- The moving ram of an electric press: 60 kN push and pull, 70 kN peak, 135 N m of torque, 300 mm/s. 300 a year.
- Datum: the ram's front end, ram retracted; sizes run rearward.
- Guide: 65 mm bronze bore from 21 to 128.5. Three keys at 30, 150 and 270 degrees, 9.88 wide, tips at radius 28.7, from 38 to 110. The ram moves 400 forward, plus 3.5 to a solid stop.
- Front: a tool holder's M50 x 1.5 stud enters 25.
- Rear: a nut's socket from 532 to 560, with 65 mm bore to 543, then M60 x 1.5. The ram bottoms there and is tightened to 90 kN.
- Inside: a 39 mm screw, with a 46.6 mm bush on its tip from 134 to 152, which must run free over the whole travel.
- Grease, with oil mist outside.

The screw has to disappear inside the ram, so the ram is a tube. I use 42CrMo4 tube with a smaller bore and bore it out straight to 47 H9 after hardening, which can bow the tube. A bore left as drawn can be some tenths off size and bowed, which would use up the play of the tip bush. The outside is then ground true to that bore, so the tip bush keeps its 0.2 mm a side along the stroke.

The outside is 64.95 mm. Three grooves, 10 mm wide and 4 mm deep, leave 5 mm of wall above the bore. They are open at the front and end at 518 mm; at the forward stop the keys reach 513.5 mm. The surface is induction hardened, then the diameter and the groove flanks are ground, because the bronze runs on both.

The weakest section in the rear joint is the thread relief, 57 mm across: 70 kN / 817 mm² = 86 MPa at the peak pull. The 90 kN from tightening stay behind it, between the thread and the ram's end face. All the pull passes through the relief, so it is fully round. The front socket is 31 mm deep, with a relief behind its M50 thread.

The part in CadQuery (millimetres):

```python
"""Ram."""

import math
import cadquery as cq

REAR = (0, 1, 0)
EDGE = 0.5  # chamfer on turned edges and at the mouths of threads
LEAD_IN = 1  # chamfer where a seal, bearing or spigot enters


def contour(*steps, start=0, inside=False):
    """Corners (diameter, y) of a stepped face. A step is (diameter, length), with its front and rear chamfers if they aren't EDGE."""
    sign, corners = 1 if inside else -1, []
    for k, (d, length, *chamfers) in enumerate(steps):
        front, rear = chamfers or (EDGE, EDGE)
        front *= bool(d) and (k == 0 or sign * (steps[k - 1][0] - d) > 2 * front)
        rear *= bool(d) and (k == len(steps) - 1 or sign * (steps[k + 1][0] - d) > 2 * rear)
        corners += [(d + 2 * sign * front, start), (d, start + front), (d, start + length - rear), (d + 2 * sign * rear, start + length)]
        start += length
    return list(dict.fromkeys((round(d, 3), round(y, 3)) for d, y in corners))


def bore(*steps, start=0):
    return contour(*steps, start=start, inside=True)


def polar(radius, angle, y=0):
    """A point at that angle from +x toward +z."""
    return radius * math.cos(math.radians(angle)), y, radius * math.sin(math.radians(angle))


def radial(radius, angles, y):
    """Places that look outward, with their x axis along the ram."""
    return [cq.Location(cq.Plane(origin=polar(radius, angle, y), xDir=REAR, normal=polar(1, angle))) for angle in angles]


def spaced(count, first=0):
    return [first + k * 360 / count for k in range(count)]


RAM_L = 560
RAM_D = 65
RAM_BORE_D = 47
RAM_PLAY = 0.05
RAM_FRONT_THREAD, RAM_SOCKET_L = (50, 1.5), 31
RAM_REAR_THREAD, RAM_TAIL_L = (60, 1.5), 18
SPLINE_ANGLES, SPLINE_W, SPLINE_FLOOR, SPLINE_L, SPLINE_R = spaced(3, 30), 10, 28.5, 518, 0.5
RAM_OUTSIDE = contour((RAM_D - RAM_PLAY, RAM_L - RAM_TAIL_L, LEAD_IN, EDGE), (RAM_REAR_THREAD[0], RAM_TAIL_L, 0, LEAD_IN))
RAM_INSIDE = bore((RAM_FRONT_THREAD[0], RAM_SOCKET_L), (RAM_BORE_D, RAM_L - RAM_SOCKET_L, 0, LEAD_IN))
RAM_FRONT_RELIEF = (RAM_FRONT_THREAD[0] + 0.4, RAM_FRONT_THREAD[0] - 3, RAM_SOCKET_L - 4.15, 4.15)  # a groove is (root, mouth, y, width)
RAM_REAR_RELIEF = (RAM_REAR_THREAD[0] - 3, RAM_D, RAM_L - RAM_TAIL_L, 3)  # fully round: the whole pull goes through it


def turned(outside, inside):
    points = [(d / 2, y) for d, y in outside + inside[::-1]]
    return cq.Workplane("XY").polyline(points).close().revolve(360, (0, 0, 0), REAR)


def groove(root, mouth, y, width):
    return turned([(root, y), (root, y + width)], [(mouth, y), (mouth, y + width)])


def round_groove(root, mouth, y, width):
    bottom = (root + width) / 2
    return (
        cq.Workplane("XY")
        .moveTo(bottom, y)
        .threePointArc((root / 2, y + width / 2), (bottom, y + width))
        .lineTo(mouth / 2, y + width)
        .lineTo(mouth / 2, y)
        .close()
        .revolve(360, (0, 0, 0), REAR)
    )


# open at the front end
track = (
    cq.Workplane("XY")
    .slot2D(2 * SPLINE_L, SPLINE_W)
    .extrude(RAM_D / 2 - SPLINE_FLOOR + 1)
    .faces("<Z")
    .edges()
    .fillet(SPLINE_R)
)

ram = (
    turned(RAM_OUTSIDE, RAM_INSIDE)
    .cut(groove(*RAM_FRONT_RELIEF))
    .cut(round_groove(*RAM_REAR_RELIEF))
)
for place in radial(SPLINE_FLOOR, SPLINE_ANGLES, 0):
    ram = ram.cut(cq.Workplane(obj=track.val().moved(place)))

result = ram
```
